- Carries grippers on a robot's last axis. Tool side to ISO 9409-1-100-6-M8: 125 mm outside, 63 mm recess, six M8 on a 100 mm circle, 8 mm pin hole.
- Gearbox side, 27 mm behind the tool face: a 98 mm output flange with six M8 threads on an 80 mm circle, and a 6.06 mm hole at 38 mm radius, midway between two threads, for a locating pin.
- The gearbox's fixed housing begins 5 mm behind that output face and is 118 mm across.
- The output is open in the middle: grease must stay in, but be let out there through an M10x1 plug during service.
- A zero mark must be visible from the side.
- Load: 50 kg centred 230 mm beyond the tool face; 330 N m peak twist.
- Tools are changed often. 300 a year.

Frequent tool changes wear threads, so the flange is 42CrMo4 with M8 threads 14 mm deep. It is turned in two chuckings, then drilled, reamed and tapped, and blackened.

A 4 mm deep recess, 98 mm across, centres it on the gearbox. The total height of 31 mm leaves 1 mm to the fixed housing. Six M8 screws pass through from the tool side, with heads sunk 12 mm and 15 mm of steel under them. At 25 kN each and friction 0.12 they hold 6×25×0.12×40 = 720 N m, against 330.

The tool threads are turned 15 degrees from these screws, which leaves about 4 mm of wall to the counterbores. A reamed 6 mm hole takes the locating pin.

An O-ring groove 2.4 mm deep keeps the grease in, and the M10x1 port opens into the tool recess, so its plug doesn't disturb the tool face. An M5 thread in a small spot face on the rim takes a screw as the zero mark.

The part in build123d (millimetres):

```python
"""Tool flange."""

import math
from dataclasses import dataclass
from functools import cache
from typing import NamedTuple
from build123d import *

FLANGE_DROP = 195  # wrist centre to the tool face
STOCK = 3  # cast on wherever a face is machined
LEAD = 0.8  # lead-in on every seat and spigot
PITCH = {3: 0.5, 4: 0.7, 5: 0.8, 6: 1, 8: 1.25, 10: 1.5, 12: 1.75, 16: 2}
CLEAR = {3: 3.4, 4: 4.5, 5: 5.5, 6: 6.6, 8: 9, 10: 11, 12: 13.5, 16: 17.5, 20: 22}
SPOT = {4: 8, 5: 10, 6: 11, 8: 14, 10: 17.5, 12: 20, 16: 26}  # counterbores
DOWEL, DOWEL_LENGTH = 6, 16  # clocks each output flange
PLUG, PLUG_PITCH, PLUG_LENGTH = 10, 1, 8  # DIN 906 M10x1 grease plugs
O_CORD, O_SQUEEZED, O_GROOVE = 3, 2.4, 4  # O-rings: cord, as squeezed, width of the groove


def polar(radius, angle, x=0, y=0):
    return x + radius * math.cos(math.radians(angle)), y + radius * math.sin(math.radians(angle))


def circle_of(pcd, count, start=0):
    return [polar(pcd / 2, start + 360 * k / count) for k in range(count)]


def corners_of(half_x, half_y, x=0, y=0):
    return [(x + a * half_x, y + b * half_y) for a, b in ((1, 1), (-1, 1), (-1, -1), (1, -1))]


@dataclass(eq=False)
class Reducer:
    name: str
    grams: int
    ratio: float
    od: float
    flange_t: float
    nose: float
    nose_length: float
    output: float  # diameter of the output flange, which is its pilot
    output_at: float
    pilot: float
    rear: float  # length behind the mounting face
    case_screw: int
    case_spots: list
    output_spots: dict  # screw size: places
    dowel: tuple
    posts: float  # angle of the first of the carrier's three posts
    pinion: float  # outside of the input gear
    bore: float  # through the carrier
    face_ring: float  # bore of the O-ring between the output flange and its link


J6_GEAR = Reducer("cycloidal reducer, 245 N m, 1:57, 140 x 65", 4500, 57, 140, 18, 118, 41, 98, 46, 114, 19, 6, circle_of(129, 16), {8: circle_of(80, 6)}, polar(38, 90), 30, 30, 33, 56)
RECESS = 4  # an output flange's pilot in its link
J6_SEAT = -122
FLANGE, FLANGE_RECESS, FLANGE_PCD, FLANGE_PIN = 125, (63, 8), 100, 8  # ISO 9409-1-100-6-M8
FLANGE_SINK, FLANGE_MARK = 12, 22  # the zero mark, above the tool face


def top(z, x=0, y=0):
    return Plane((x, y, z), (1, 0, 0), (0, 0, 1))


def under(z, x=0, y=0):
    return Plane((x, y, z), (1, 0, 0), (0, 0, -1))


def aft(x, y=0, z=0):
    return Plane((x, y, z), (0, 1, 0), (1, 0, 0))


def on(plane, spot=(0, 0), up=0, spin=0):
    """The plane moved to a spot on it, lifted and spun."""
    return Plane(plane.from_local_coords((*spot, up)), plane.x_dir.rotate(Axis((0, 0, 0), plane.z_dir), spin), plane.z_dir)


def mirrored(spots):
    """The same spots, seen from the other side."""
    return [(x, -y, *rest) for x, y, *rest in spots]


def outline(points):
    """A face from corners (x, y), or (x, y, radius) where a corner is rounded."""
    corners, ends, edges = [Vector(*p[:2]) for p in points], [], []
    for k, (corner, point) in enumerate(zip(corners, points)):
        back, ahead = (corners[k - 1] - corner).normalized(), (corners[(k + 1) % len(points)] - corner).normalized()
        radius, half = point[2] if len(point) > 2 else 0, math.acos(max(-1, back.dot(ahead))) / 2
        leg = radius / math.tan(half)
        ends.append((corner + back * leg, corner + (back + ahead).normalized() * (radius / math.sin(half) - radius) if radius else None, corner + ahead * leg))
    for k, (start, middle, end) in enumerate(ends):
        if middle:
            edges.append(Edge.make_three_point_arc(start, middle, end))
        if (ends[(k + 1) % len(ends)][0] - end).length > 1e-6:
            edges.append(Edge.make_line(end, ends[(k + 1) % len(ends)][0]))
    face = Face(Wire(edges))
    return face if face.normal_at().Z > 0 else Face(Wire([edge.reversed() for edge in edges[::-1]]))


def oblong(length, width, radius=0, x=0, y=0):
    return outline([(*corner, radius) for corner in corners_of(length / 2, width / 2, x, y)])


def spun(plane, profile):
    """A profile of (radius, height) revolved about the plane's normal."""
    return plane * Solid.revolve(Plane.XZ * outline(profile), 360, Axis.Z)


def rod(plane, diameter, low, high):
    return Solid.make_cylinder(diameter / 2, high - low, plane.offset(low))


def ring(plane, bore, diameter, low, high, edge=0):
    a, b = bore / 2, diameter / 2
    if not edge:
        return spun(plane, [(a, low), (b, low), (b, high), (a, high)])
    return spun(plane, [(a, low + edge), (a + edge, low), (b - edge, low), (b, low + edge), (b, high - edge), (b - edge, high), (a + edge, high), (a, high - edge)])


def slab(plane, sketch, high, draft=0, edge=0, foot=0):
    """A sketch raised from the plane, with draft, its top edge and its foot edge rounded."""
    solid = Solid.extrude_taper(sketch, (0, 0, high), draft) if draft else Solid.extrude(sketch, (0, 0, high))
    for radius, level in ((edge, high), (foot, 0)):
        if radius:
            solid = solid.fillet(radius, solid.edges().filter_by_position(Axis.Z, level - 0.01, level + 0.01).filter_by(Plane.XY))
    return plane * solid


def cut(*solids):
    add(list(solids), mode=Mode.SUBTRACT)


class Holes(NamedTuple):
    """Drilled, reamed, tapped or counterbored from a face; above: cast metal that the tool meets first."""
    face: Plane
    spots: list
    d: float
    depth: float
    kind: str = "drill"
    through: bool = True
    above: float = 0
    pitch: float = 0
    way: float = 0  # the tap's drill goes on to this depth
    tip: float = 140  # the drill's

    @property
    def lead(self):
        return self.pitch or PITCH[self.d]

    @property
    def drill(self):
        return round(self.d - self.lead + 0.01, 1) if self.kind == "tap" else self.d - 0.2 if self.kind == "ream" else self.d

    @property
    def drilled(self):
        return self.way or self.depth + (0 if self.through else 3 * self.lead if self.kind == "tap" else 2 if self.kind == "ream" else 0)

    def solids(self):
        wide, core, high = self.d / 2, self.drill / 2, self.above + 0.01
        profile = [(0, high), (wide, high), (wide, -self.depth)]
        if self.drilled > self.depth:
            profile += [(core, -self.depth), (core, -self.drilled)]
        point = 0 if self.through or self.kind == "spot" else core / math.tan(math.radians(self.tip / 2))
        return [spun(on(self.face, spot), profile + [(0, -self.drilled - point)]) for spot in self.spots]


class Bore(NamedTuple):
    """A round seat with a lead-in; cast: the hole that the casting brings."""
    face: Plane
    d: float
    depth: float
    cast: float = 0
    lead: float = LEAD
    above: float = 0
    fits: bool = False  # bored to size though it has no lead-in

    def solids(self):
        r = self.d / 2
        mouth = [(r + self.lead, 0.01), (r + self.lead, 0), (r, -self.lead)] if self.lead else [(r, self.above + 0.01)]
        return [spun(self.face, [(0, mouth[0][1]), *mouth, (r, -self.depth), (0, -self.depth)])]


class Facing(NamedTuple):
    """A round face, cleared to the given height; inside it a hole (cast) or a spigot that stays."""
    face: Plane
    d: float
    cast: float = 0
    high: float = STOCK + 1
    spigot: tuple = ()  # diameter, height

    def solids(self):
        if not self.spigot:
            return [rod(self.face, self.d, 0, self.high)]
        r, h = self.spigot[0] / 2, self.spigot[1]
        return [spun(self.face, [(r, 0), (self.d / 2, 0), (self.d / 2, self.high), (0, self.high), (0, h), (r - LEAD, h), (r, h - LEAD)])]


class Patch(NamedTuple):
    """A square-cornered face or pocket, with the cutter's radius in its corners."""
    face: Plane
    length: float
    width: float
    high: float = STOCK + 1
    corner: float = 10

    def solids(self):
        return [slab(self.face, oblong(self.length, self.width, self.corner), self.high)]


class Groove(NamedTuple):
    """Takes an O-ring of this bore in a flat face."""
    face: Plane
    bore: float
    depth: float = O_SQUEEZED

    def solids(self):
        return [ring(self.face, self.bore + O_CORD - O_GROOVE, self.bore + O_CORD + O_GROOVE, -self.depth, 0.01)]


def taps(face, spots, size, depth, through=False, above=0):
    return Holes(face, spots, size, depth, "tap", through, above)


def clears(face, spots, size, depth, above=0):
    return Holes(face, spots, CLEAR[size], depth, above=above)


def sinks(face, spots, size, depth):
    """Counterbores whose floor is the face."""
    return Holes(face.offset(depth), spots, SPOT[size], depth, "spot", False)


def dowels(face, spots, depth=DOWEL_LENGTH / 2, d=DOWEL):
    return Holes(face, spots, d, depth, "ream", False)


def grease_port(face, depth, above=0, through=True):
    """A plug's thread and the way behind it."""
    return Holes(face, [(0, 0)], PLUG, PLUG_LENGTH + 2, "tap", through, above, PLUG_PITCH, depth)


def machine(features):
    """Takes the features off the piece that is being built: faces, then seats, then holes."""
    for kinds in ((Facing, Patch), (Bore,), (Groove, Holes)):
        if solids := [solid for feature in features if isinstance(feature, kinds) for solid in feature.solids()]:
            cut(*solids)


FLANGE_WEB = FLANGE_DROP + J6_SEAT - J6_GEAR.output_at
MARK_SEAT, FLANGE_PLUG = aft(FLANGE / 2 - 0.5, 0, FLANGE_MARK), under(FLANGE_RECESS[1])


def tool_flange_features():
    face, spots = under(0), J6_GEAR.output_spots[8]
    return [clears(face, spots, 8, FLANGE_WEB), sinks(face.offset(-FLANGE_SINK), spots, 8, FLANGE_SINK), taps(face, circle_of(FLANGE_PCD, 6, 45), 8, 14),
            dowels(face, [polar(FLANGE_PCD / 2, 15)], 10, FLANGE_PIN), dowels(top(FLANGE_WEB), mirrored([J6_GEAR.dowel])), sinks(MARK_SEAT, [(0, 0)], 5, 2), taps(MARK_SEAT, [(0, 0)], 5, 7),
            Groove(top(FLANGE_WEB), J6_GEAR.face_ring), grease_port(FLANGE_PLUG, FLANGE_WEB - FLANGE_RECESS[1])]


@cache
def make_tool_flange():
    (recess, depth), r, pilot, high = FLANGE_RECESS, FLANGE / 2, J6_GEAR.output / 2, FLANGE_WEB + RECESS
    with BuildPart() as flange:
        add(spun(top(0), [(0, depth), (recess / 2, depth), (recess / 2, LEAD), (recess / 2 + LEAD, 0), (r - 1, 0), (r, 1), (r, high - 1), (r - 1, high), (pilot + LEAD, high), (pilot, high - LEAD), (pilot, FLANGE_WEB), (0, FLANGE_WEB)]))
        machine(tool_flange_features())
    return flange.part


result = make_tool_flange()
```
